The wrist of a palletizing robot is a fork that swings on the forearm's end, and this shaft joins the two. Measure from the near cheek's outer face. The cheek is 26 mm thick, with six M4 threads on a 60 mm circle. Its bore is 39.5 mm wide for the first 16 mm and 38 mm for the last 10; a seal behind it also runs on 38 mm. Two 32006 bearings (30 mm bore, 17 wide) have their inner rings at 39 to 56 mm and 118 to 135 mm, with a loose spacer between. A sleeve of 30 mm bore in the far cheek ends at 167 mm, where an M30x1.5 lock nut and tab washer clamp the row. A cap's roof lies at 184 mm. The far ring and the sleeve are in place before the shaft comes. It carries about 3 kN across its axis. Annual need: 300.

Assembly shapes this part more than strength does: between two cheeks, 3 kN hardly stresses 30 mm of steel. The shaft must pass two bearings, a spacer and a sleeve, 128 mm in all. If it were tight the whole way, it would have to be pressed through everything. So only the first 17 mm of the seat, under the near bearing, are ground to 30.02 mm. The rest is 29.98 mm and slides, and the nut clamps the row against the shoulder at 39 mm.

Ahead of the shoulder, a 38 mm land fits the inner 10 mm of the cheek's bore and carries the seal. The head, 72 mm across and 8 thick, is held by six sunk M4 screws. The far end has a run-out groove, the thread and a keyway for the washer's tab. It stops at 176 mm, 8 mm short of the cap. I turn it from tempered 42CrMo4 bar and grind land and seat.

The model, in build123d:

```python
"""Wrist shaft."""

import math
from collections import namedtuple
from build123d import *

def polar(radius, angle, origin=(0, 0)):
    return (origin[0] + radius * math.cos(math.radians(angle)), origin[1] + radius * math.sin(math.radians(angle)))


CLOSE = 0.02  # off the diameter of a seat on which a bearing slides (g6)
CLEAR = {3: 3.4, 4: 4.5, 5: 5.5, 6: 6.6, 8: 9, 10: 11, 12: 13.5}
SINK = {4: 8, 5: 10, 6: 11, 8: 14.5, 10: 17.5, 12: 20}
Series = namedtuple("Series", "name bore od width cup cage seal seal_od nut_od nut washer cap cap_pcd head head_pcd head_screws")
TabWasher = namedtuple("TabWasher", "ring od tab reach")
MEDIUM = Series("32006", 30, 55, 17, 13, 52, 38, 50, 45, 7, TabWasher(38, 49, 5, 2.5), 78, 67, 72, 60, 6)
SEAL_ROOM = 9
WASHER = 1.25
RELIEF_W = 3
RELIEF_DEEP = 1.1
TAB_PLAY, TAB_SLOT_DEEP, TAB_RUN_OUT = 0.5, 3, 4  # flat-bottomed keyway for the washer's tab
HEAD_H = 8
CAP_SINK = 4.5
GAP, GRIP = 2, 26  # between two links; thickness of a boss that carries a pin
SMALL_EYE = 44
WRIST_FLANGE_RECESS = 7
WRIST_HUB_Z = 57
PLATE_Z = 161  # a neighbouring link's level, from the arm's middle plane; WRIST_Z, the near cheek's outer face, follows from it
FRONT_ROD_Z = PLATE_Z - GRIP - GAP - SMALL_EYE / 2
WRIST_Z = FRONT_ROD_Z - SMALL_EYE / 2 - GAP


def turned(profile):
    """A half section of (radius, z) points, revolved about Z."""
    with BuildPart() as body:
        with BuildSketch(Plane.XZ):
            Polygon(*profile, align=None)
        revolve(axis=Axis.Z)
    return body.part


def on(at, z, side=1):
    """A place on a face at level z that looks up (1) or down (-1)."""
    return Pos(*at, z) * Rot(0 if side > 0 else 180, 0, 0)


def circle(pcd, count, start=0):
    return [polar(pcd / 2, start + 360 * k / count) for k in range(count)]


def sunk_hole(m, sink, depth, across=None):
    r = (across or SINK[m]) / 2
    return turned([(0, 0), (r, 0), (r, -sink), (CLEAR[m] / 2, -sink), (CLEAR[m] / 2, -depth), (0, -depth)])


def cut(tool, face=Location(), points=((0, 0),)):
    """Takes the tool's shape out of the part being built, at each point of a face."""
    add([tool.moved(face * Pos(*point)) for point in points], mode=Mode.SUBTRACT)


ORIGIN = (0, 0)


def thread_length(series):
    return WASHER + series.nut + 0.75


def pin_profile(series, body, seat, tight=0):
    """Head below z = 0, then the body with the seal's land, the bearing seat (m6) and the nut's thread. A long seat is tight under its first bearing only."""
    head, land, r, end = series.head / 2, series.seal / 2 - 0.01, series.bore / 2 + 0.01, body + seat + thread_length(series)
    tip = (series.bore - CLOSE) / 2 if tight else r
    step = [(r, body + tight), (tip, body + tight + 1)] if tight else []
    return [(0, -HEAD_H), (head - 1, -HEAD_H), (head, 1 - HEAD_H), (head, 0), (land, 0), (land, body - 1.5), (land - 0.5, body), (r, body), *step, (tip, end - 1.2), (tip - 1.2, end), (0, end)]


WRIST_SHAFT = (MEDIUM, WRIST_Z - WRIST_HUB_Z + SEAL_ROOM, WRIST_HUB_Z - SEAL_ROOM + WRIST_Z - WRIST_FLANGE_RECESS, MEDIUM.width)


def pivot_pin(series, body, seat, tight=0):
    relief, r = body + seat + 1, series.bore / 2
    with BuildPart() as pin:
        add(turned(pin_profile(series, body, seat, tight)))
        cut(turned([(r - RELIEF_DEEP, relief - RELIEF_W), (r + 1, relief - RELIEF_W), (r + 1, relief), (r - RELIEF_DEEP, relief)]))
        with BuildSketch(Plane.YZ.offset(r - TAB_SLOT_DEEP)):  # keyway for the washer's tab
            with Locations((0, body + seat - TAB_RUN_OUT + series.bore / 2)):
                SlotOverall(series.bore, series.washer.tab + TAB_PLAY, rotation=90)
        extrude(amount=2 * TAB_SLOT_DEEP, mode=Mode.SUBTRACT)
        cut(sunk_hole(4, CAP_SINK, HEAD_H), on(ORIGIN, -HEAD_H, -1), circle(series.head_pcd, series.head_screws))
    return pin.part


result = pivot_pin(*WRIST_SHAFT)
```
